Keep a live spring contact centred in a steel coax receptacle, in high vacuum and through bakes at 165 °C, with more than 100 megohms between them. From the receptacle's front end, its mouth is 3.1 across for 1.8, closes in a 90 degree cone, and continues as a 2.7 bore to 9.2; there it opens into a 3.6 bore, with a ceramic bead at 11.3. The contact is 1.5 across, runs from 0.8 to 9.3, and is followed by a 1.44 pin. Its two tines open in use but must be stopped at 0.15 each. The piece goes in last, from the front, over the contact, and must not work loose. Yearly quantity: 800.

PTFE insulates well, stands the bake and is soft enough to press in; it is turned from rod and vacuum-cleaned.

The shank is 2.75, a press of 0.05 in the 2.7 bore. A 3.05 head meets the mouth's cone and stops the piece with its face 0.8 below the front end, level with the contact. The 1.8 bore leaves 0.15 around the contact, which is the stop the tines need.

A bake relaxes PTFE, so the press fit alone would not hold. A barb 2.85 across therefore springs out just behind the 2.7 bore, at 9.3. Its tip is 2.6, so it enters easily. To pass the bore it must close by 0.075 a side, and the 0.15 around the contact gives it room. It ends at 10.5, clear of the ceramic by 0.8.

The part in CadQuery (millimetres):

```python
"""Insulator: z = 0 lies 4.3 behind the receptacle's front end, and z points into the receptacle."""

import cadquery as cq

SHELL_NOSE = 4.3
SHELL_MOUTH = 3.1
SHELL_MOUTH_L = 1.8
PILOT_L = 0.4
INSULATOR_D, INSULATOR_BORE, INSULATOR_HEAD_D, INSULATOR_RECESS = 2.75, 1.8, 3.05, 0.8  # its head stops on the mouth's cone
BARB_D, BARB_TIP, BARB_L = 2.85, 2.6, 1.2  # keeps the insulator in when a bake has eased its fit
SLEEVE_Z = 4.5
FACE_Z = INSULATOR_RECESS - SHELL_NOSE
CONE_Z = SHELL_MOUTH_L - SHELL_NOSE + SHELL_MOUTH / 2  # apex of the mouth's 90 degree cone
BARB_Z = SLEEVE_Z + PILOT_L + 0.1

bore, head, shank, end = INSULATOR_BORE / 2, INSULATOR_HEAD_D / 2, INSULATOR_D / 2, BARB_Z + BARB_L
insulator = (
    cq.Workplane("XZ")
    .polyline([(bore, FACE_Z), (head, FACE_Z), (head, CONE_Z - head), (shank, CONE_Z - shank), (shank, BARB_Z),
               (BARB_D / 2, BARB_Z), (BARB_TIP / 2, end), (bore, end)])
    .close()
    .revolve(360, (0, 0, 0), (0, 1, 0))
)

result = insulator
```
